A computer, a network switch, a safety relay and a control board, under 2 kg together, share one carrier at the front of a vehicle. From the middle of its four M5 supports (380 mm across, 180 mm along), a scanner's bracket stands in the way from 85 mm left to 85 mm right and from 90 mm ahead to 10 mm behind. Fixing points, across (right is negative) and rearward: computer (M4) −146, ±71; switch (M4) −86 and −14, 55; relay (M4) 2 and 86, 65; board (M3) 101 and 191, each at −65, 0 and 65. Walls stand 208 mm to each side, 145 mm ahead and 109 mm behind. Only 10 mm is free underneath, so nothing can be held from below. Make 200 a year, for a dry hall.

With no access from below, every unit must screw into the carrier itself. That sets the thickness: 5 mm of 5052 aluminium gives an M4 screw seven threads and an M3 ten. A flat plate is then stiff enough for 2 kg, so there are no bends. It is laser-cut, drilled and tapped.

The outline is 404 × 200 mm, which leaves 6 mm to the side walls. The scanner's bracket stands in the middle of the front, so a notch 180 mm wide is cut in from that edge. It clears the bracket by 5 mm at each side and 16 mm behind.

What remains is a U. Each arm is 112 mm wide: the computer takes the right one and the board the left one. The switch and the relay sit on the 74 mm bridge behind. Corners are rounded to 5 mm.

Four 5.5 mm holes take the M5 screws. With those out and the outer leads unplugged, the plate lifts off as one unit.

The part in FreeCAD (millimetres):

```python
"""Electronics tray.

x runs to the left and y rearward; the middle of the four M5 supports is at (0, -448), and the underside at z = 0.
"""

import FreeCAD as App
import Part
from FreeCAD import Vector

LIDAR_Y = -488
TRAY_Y, TRAY_L, TRAY_W, TRAY_T, TRAY_SCREWS = -448, 404, 200, 5, (380, 180)
BOARD_AT = (146, -448)
BOARD_POSTS = [(x, y) for x in (-45, 45) for y in (-65, 0, 65)]
EAR = 6
UNITS = {
    "Computer": 130,
    "Ethernet switch": 60,
    "Safety relay": 72,
}
STANDS = {
    "Computer": (-146, TRAY_Y, 90),
    "Ethernet switch": (-50, -393, 0),
    "Safety relay": (44, -383, 0),
}
CLEAR = {3: 3.4, 4: 4.5, 5: 5.5, 6: 6.6, 8: 9, 10: 11}


def grid(pitch, at=(0, 0)):
    """The four corners of a rectangle."""
    return [(at[0] + i * pitch[0] / 2, at[1] + j * pitch[1] / 2) for j in (-1, 1) for i in (1, -1)]


def holes(piece, places, d, depth):
    """Holes at each place through the piece in hand."""
    return piece.cut([Part.makeCylinder(d / 2, depth, Vector(x, y, 0)) for x, y in places])


def round_corners(piece, r):
    upright = [e for e in piece.Edges if e.BoundBox.ZLength > TRAY_T / 2]
    return piece.makeFillet(r, upright)


def ears(name):
    length = UNITS[name]
    return [Vector(side * (length / 2 + EAR), 0, 0) for side in (-1, 1)]


BOARD_SCREWS = [(BOARD_AT[0] + x, BOARD_AT[1] + y) for x, y in BOARD_POSTS]
UNIT_AT = {
    name: App.Placement(Vector(x, y, 0), App.Rotation(Vector(0, 0, 1), turn))
    for name, (x, y, turn) in STANDS.items()
}
UNIT_SCREWS = [UNIT_AT[name].multVec(ear) for name in STANDS for ear in ears(name)]

tray = Part.makeBox(TRAY_L, TRAY_W, TRAY_T, Vector(-TRAY_L / 2, TRAY_Y - TRAY_W / 2, 0))
tray = tray.cut(Part.makeBox(180, 172, TRAY_T + 2, Vector(-90, LIDAR_Y - 20 - 86, -1)))
tray = round_corners(tray, 5)
tray = holes(tray, grid(TRAY_SCREWS, (0, TRAY_Y)), CLEAR[5], TRAY_T)
tray = holes(tray, [(p.x, p.y) for p in UNIT_SCREWS], 4, TRAY_T)
tray = holes(tray, BOARD_SCREWS, 3, TRAY_T)

result = tray
Part.show(result)
```
